Six outriggers steady a stage robot, and this is the level lower member of each, so 6,000 are needed a year. Its inner end is welded to an upright flange plate, the datum. An M16 levelling spindle stands upright 328 mm out and turns in a steel block, 50 mm long, 30 mm wide and 43.5 mm high, which this member must house and which pushes up on it with as much as 8 kN. A strut comes down from the flange at 15 degrees and is welded on top from 178 mm outward; at the flange its centre line lies 99 mm above this member's. Nothing may reach more than 400 mm from the flange.

A hollow section houses the block and needs only a saw cut at each end. I take 50 x 40 x 3 mm in S235: its inside, 44 x 34 mm, leaves the block 0.5 mm in height and 2 mm on each side. That height is not enough: EN 10219 lets the tube be 0.5 mm under size outside and each wall 0.3 mm over, which leaves 42.9 mm, and bought corners may be rounder than drawn. So I ask the block's designer to bring it down from 43.5 to 42 mm before any are made, with 3 mm chamfers along its four long edges. That leaves 0.9 mm in the tightest tube, and the tube itself stays as it is.

On its own the tube would fail. 8 kN at 328 mm make 2,620 N m, and a section modulus of 6.65 cm3, with the rounded corners, gives 394 MPa. With the strut above, the two work as a triangle: 2,620 / 0.099 = 26.5 kN of pull in this member, over 488 mm2, is 54 MPa.

The length is 358 mm. The tube ends 30 mm beyond the spindle, so the block sits 5 mm inside the open end, where it can be welded. At 42 mm the block has 2 mm free below it, so it is held up against the upper wall while it is welded. There it bears directly under the strut. One hole of 17.5 mm in the lower wall lets the spindle through.

CAD program (build123d, mm):

```python
"""Leg. x runs outward and z up, from the middle of the tube's section; the flange's outer face, the datum, lies at x = 27."""

import math
from functools import cache
from typing import NamedTuple
from build123d import *

WAYS = {"+X": (1, 0, 0), "-X": (-1, 0, 0), "+Y": (0, 1, 0), "-Y": (0, -1, 0), "+Z": (0, 0, 1), "-Z": (0, 0, -1)}
PITCH = {3: 0.5, 4: 0.7, 5: 0.8, 6: 1, 8: 1.25, 10: 1.5, 12: 1.75, 16: 2, 20: 2.5}  # ISO 261
CLEAR = {3: 3.4, 4: 4.5, 5: 5.5, 6: 6.6, 8: 9, 10: 11, 12: 13.5, 16: 17.5, 20: 22}  # ISO 273
LEAD = 0.5  # lead-in chamfer
SEAL_LEAD = (1, 30)
POINT = math.tan(math.radians(20)) / 2  # height of a 140 degree drill point, per diameter


def at(x=0, y=0, z=0, way="+Z", across=None):
    """The plane through a point that looks along way."""
    return Plane((x, y, z), x_dir=WAYS[across or ("+Y" if way[1] == "X" else "+X")], z_dir=WAYS[way])


def polar(radius, angle):
    return radius * math.cos(math.radians(angle)), radius * math.sin(math.radians(angle))


CENTRE = ((0, 0),)


class Holes(NamedTuple):
    """Holes that go down from a plane: drilled, tapped or reamed. spot: a counterbore (d, height) that ends on the plane."""
    plane: Plane
    points: tuple
    d: float
    depth: float
    kind: str = "drilled"
    spot: tuple = ()

    def places(self, lift=0):
        return [self.plane.location * Pos(x, y, lift) for x, y in self.points]


class Seat(NamedTuple):
    """A stepped bore, (d, depth) from the widest on, with a lead-in at its mouth; sealed: the steps that take a seal."""
    plane: Plane
    steps: tuple
    sealed: tuple = ()

    def lead(self, k):
        """The width and the angle of the lead-in of step k."""
        return SEAL_LEAD if k in self.sealed else (LEAD * (k == 0), 45)


class Notch(NamedTuple):
    """A 90 degree groove along the plane's x axis."""
    plane: Plane
    length: float = 8
    depth: float = 1.5


class Pocket(NamedTuple):
    """A milled recess whose floor is the plane; island: a round boss that is left standing at the plane's origin."""
    plane: Plane
    circles: tuple
    height: float
    island: float = 0


class Keyway(NamedTuple):
    """A DIN 6885 groove on the +x side of a bore; to: its floor, from the axis."""
    width: float
    to: float
    start: float
    end: float


class Splines(NamedTuple):
    """Involute splines along z, with a tooth of the shaft on +x: hobbed on a shaft, or broached through a hub."""
    teeth: int
    start: float
    end: float
    hub: bool = False
    module: float = 0.5
    backlash: float = 0.03

    @property
    def tip(self):
        return (self.teeth + 2) * self.module

    @property
    def bore(self):
        return (self.teeth - 2) * self.module

    @property
    def steps(self):
        """The shaft's end before hobbing, and the neck into which the hob runs out."""
        return (self.tip, self.end), (self.bore - self.module, self.end + 10)


SPUR_MODULE = 1
SPUR_BACKLASH = 0.08
LEG_REACH = 385
LEG_HEIGHT = 50
LEG_WIDTH = 40
LEG_WALL = 3
SIDE_PAD = 15
LEG_PLATE = 12
LEG_START = SIDE_PAD + LEG_PLATE
FOOT_X = LEG_REACH - 30
LEG_CUTS = [Holes(at(FOOT_X, 0, -LEG_HEIGHT / 2, "-Z"), CENTRE, CLEAR[16], LEG_WALL + 1)]


def outline(circles, grow=0.0):
    """The face inside a band that is drawn round circles (x, y, r), taken counter-clockwise."""
    circles = [(Vector(x, y), r + grow) for x, y, r in circles]
    if len(circles) == 1:
        return Face(Wire.make_circle(circles[0][1], Plane(circles[0][0])))
    pairs = list(zip(circles, circles[1:] + circles[:1]))
    normals = [math.degrees(math.atan2((b - a).Y, (b - a).X) - math.acos((p - q) / (b - a).length)) for (a, p), (b, q) in pairs]
    edges = []
    for ((a, p), (b, q)), before, after in zip(pairs, normals[-1:] + normals, normals):
        turn = (after - before) % 360 - 360 * (p < 0)
        edges.append(Edge.make_three_point_arc(*(a + Vector(polar(p, before + turn * t)) for t in (0, 0.5, 1))))
        edges.append(Edge.make_line(a + Vector(polar(p, after)), b + Vector(polar(q, after))))
    return Face(Wire(edges))


def prism(circles, plane, height, grow=0.0):
    return Solid.extrude(plane * outline(circles, grow), plane.z_dir * height)


def revolved(points, plane=Plane.XY, radius=0.0):
    """The solid of a section (r, z) about the plane's normal; radius rounds its corners off the axis."""
    face = Face(Wire.make_polygon([(r, 0, z) for r, z in points]))
    if radius:
        face = face.fillet_2d(radius, [v for v in face.vertices() if v.X > 0])
    return plane * Solid.revolve(face, 360, Axis.Z)


def tube(d, start, end, bore=0.0, plane=Plane.XY):
    return revolved([(bore / 2, start), (d / 2, start), (d / 2, end), (bore / 2, end)], plane)


def lead_length(width, angle):
    return width / math.tan(math.radians(angle))


def pilot_hole(holes):
    """The drill that goes before a tap or reamer, and its depth."""
    if holes.kind == "tapped":
        return round(holes.d - PITCH[holes.d] + 0.01, 1), holes.depth + 2 * PITCH[holes.d]
    return (holes.d - 0.2, holes.depth + 1) if holes.kind == "reamed" else (holes.d, holes.depth)


def cutters(cut):
    """The solids that a feature takes away."""
    if isinstance(cut, Pocket):
        recess = prism(cut.circles, cut.plane, cut.height)
        return [recess - tube(cut.island, -1, cut.height + 1, plane=cut.plane) if cut.island else recess]
    if isinstance(cut, Seat):
        points, top = [(0, 0.2)], 0
        for k, (d, depth) in enumerate(cut.steps):
            wide, angle = cut.lead(k)
            mouth = (d / 2 + wide + 0.2 / lead_length(1, angle), 0.2) if k == 0 else (d / 2 + wide, -top)
            points += [mouth] * (wide > 0) + [(d / 2, -top - lead_length(wide, angle)), (d / 2, -depth)]
            top = depth
        return [revolved([*points, (0, -top)], cut.plane)]
    if isinstance(cut, Notch):
        ends = tuple((side * cut.length / 2, 0, cut.depth) for side in (-1, 1))
        return [cut.plane * Solid.make_loft([Pos(0, 0, z) * outline(ends, z).outer_wire() for z in (0.05 - cut.depth, 0.5)], True)]
    if isinstance(cut, Keyway):
        return [Solid.make_box(cut.to, cut.width, cut.end - cut.start, Plane((0, -cut.width / 2, cut.start)))]
    if isinstance(cut, Splines):
        teeth = Solid.extrude(Pos(0, 0, cut.start) * spline_outline(cut), (0, 0, cut.end - cut.start))
        return [teeth if cut.hub else tube(cut.tip + 2, cut.start, cut.end) - teeth]
    drill, depth = pilot_hole(cut)
    points = [(0, cut.spot[1]), (cut.spot[0] / 2, cut.spot[1]), (cut.spot[0] / 2, 0)] if cut.spot else [(0, 0)]
    points += [(cut.d / 2, 0), (cut.d / 2, -cut.depth)] + [(drill / 2, -cut.depth), (drill / 2, -depth)] * (drill < cut.d) + [(0, -depth - POINT * drill)]
    return [place * revolved(points) for place in cut.places()]


def machine(*cuts):
    """Takes the features out of the part that is being built."""
    if cuts:
        add([solid for cut in cuts for solid in cutters(cut)], mode=Mode.SUBTRACT)


def involute(pitch_radius, radius):
    """How far a 20 degree flank has turned at radius since the pitch circle, in radians."""
    angles = [math.acos(min(pitch_radius * math.cos(math.radians(20)) / r, 1)) for r in (radius, pitch_radius)]
    return math.tan(angles[0]) - angles[0] - math.tan(angles[1]) + angles[1]


@cache
def spur_outline(teeth, module=SPUR_MODULE, backlash=SPUR_BACKLASH, addendum=1.0):
    """A spur gear's section, with a tooth on +x."""
    pitch = teeth * module / 2
    root, tip = pitch - 1.25 * module, pitch + addendum * module
    foot = max(root, pitch * math.cos(math.radians(20)))
    flank = [(r, math.degrees((math.pi * module / 4 - backlash / 2) / pitch - involute(pitch, r))) for r in (foot, pitch, tip)]
    edges = []
    for a in (360 * k / teeth for k in range(teeth)):
        edges += [Edge.make_three_point_arc(*(polar(r, a + side * half) for r, half in flank)) for side in (-1, 1)]
        edges += [Edge.make_line(polar(root, a + side * flank[0][1]), polar(foot, a + side * flank[0][1])) for side in (-1, 1) if foot > root]
        edges += [Edge.make_line(polar(tip, a - flank[2][1]), polar(tip, a + flank[2][1])), Edge.make_line(polar(root, a + flank[0][1]), polar(root, a + 360 / teeth - flank[0][1]))]
    return Face(Wire(edges))


def spline_outline(size):
    """The section of a splined shaft, or of the room for it in a hub."""
    return spur_outline(size.teeth, size.module, *((0, 1.25) if size.hub else (size.backlash,)))


def box_tube(width, height, wall, start, end, *cuts):
    with BuildPart() as length:
        with BuildSketch(at(start, way="+X")):
            RectangleRounded(width, height, 1.5 * wall)
            RectangleRounded(width - 2 * wall, height - 2 * wall, 0.5 * wall, mode=Mode.SUBTRACT)
        extrude(amount=end - start)
        machine(*cuts)
    return length.part


result = box_tube(LEG_WIDTH, LEG_HEIGHT, LEG_WALL, LEG_START, LEG_REACH, *LEG_CUTS)
```
